We need the stub that carries a rear wheel of a ride-on floor cleaner, two per machine and 240 a year.

Take the bearing's inboard face as datum.
- Bearing: sealed double-row taper roller, 35 × 68 × 48 mm, inner ring corners 2.5 mm. It must be clamped endways.
- Nut: self-locking M30x2, 30 mm high, bearing on the ring's outboard face.
- Axle: tube 60.3 mm outside with 6 mm wall, ending 34 mm inboard of the datum. The stub stays in it for life.
- Tyre: middle 55 mm outboard, radius 203 mm.

The wheel puts 6 kN upward and 3 kN sideways on the stub, and knocks can double both. Floors are wet.

The worst section is the 35 mm journal at its shoulder. The moment there is 6000 × 55 + 3000 × 203 = 939,000 N·mm, and over 4209 mm³ that gives 223 MPa. Doubled by a knock it is 446 MPa, which plain structural steel would not survive. I use quenched and tempered 42CrMo4 bar, turned, and preheat it before it is welded into the axle.

- The shank is 48 mm, a slip fit in the tube's 48.3 mm bore, and 102 mm long, so 68 mm sits inside the tube.
- The shoulder has a 2 mm radius to spread the stress. It clears the bearing's 2.5 mm corner.
- The journal stops at 43 mm, 5 mm short of the bearing's width, so the nut presses on the ring and not on the steel.
- A relief 4 mm wide and 27 mm in diameter lets the thread run out.
- The end, at 82 mm, stands 4 mm beyond the nut.

It is painted, with the fits masked.

CAD program (FreeCAD, mm):

```python
"""Spindle."""

import math

import FreeCAD as App
import Part
from FreeCAD import Vector

WHEEL_HUB = dict(bore=35, width=48, shank=48, thread=30, tip=82)
SHANK_L, SHOULDER_R, RELIEF, RELIEF_W = 102, 2, 3, 4  # the thread's relief is 3 under its diameter

h = WHEEL_HUB

journal, r = h["width"] - 5, h["thread"] / 2
bore_r, shank_r, tip = h["bore"] / 2, h["shank"] / 2, h["tip"]

shank = Part.makePolygon([
    Vector(0, 0, -SHANK_L),
    Vector(shank_r, 0, -SHANK_L),
    Vector(shank_r, 0, 0),
    Vector(bore_r + SHOULDER_R, 0, 0),
])
k = SHOULDER_R * (1 - math.sqrt(0.5))
shoulder = Part.Arc(
    Vector(bore_r + SHOULDER_R, 0, 0),
    Vector(bore_r + k, 0, k),
    Vector(bore_r, 0, SHOULDER_R),
).toShape()
nose = Part.makePolygon([
    Vector(bore_r, 0, SHOULDER_R),
    Vector(bore_r, 0, journal - 1),
    Vector(bore_r - 1, 0, journal),
    Vector(r - RELIEF / 2, 0, journal),
    Vector(r - RELIEF / 2, 0, journal + RELIEF_W),
    Vector(r, 0, journal + RELIEF_W),
    Vector(r, 0, tip - 1.5),
    Vector(r - 1.5, 0, tip),
    Vector(0, 0, tip),
    Vector(0, 0, -SHANK_L),
])

profile = Part.Face(Part.Wire(shank.Edges + [shoulder] + nose.Edges))
result = profile.revolve(Vector(0, 0, 0), Vector(0, 0, 1), 360)
Part.show(result)
```
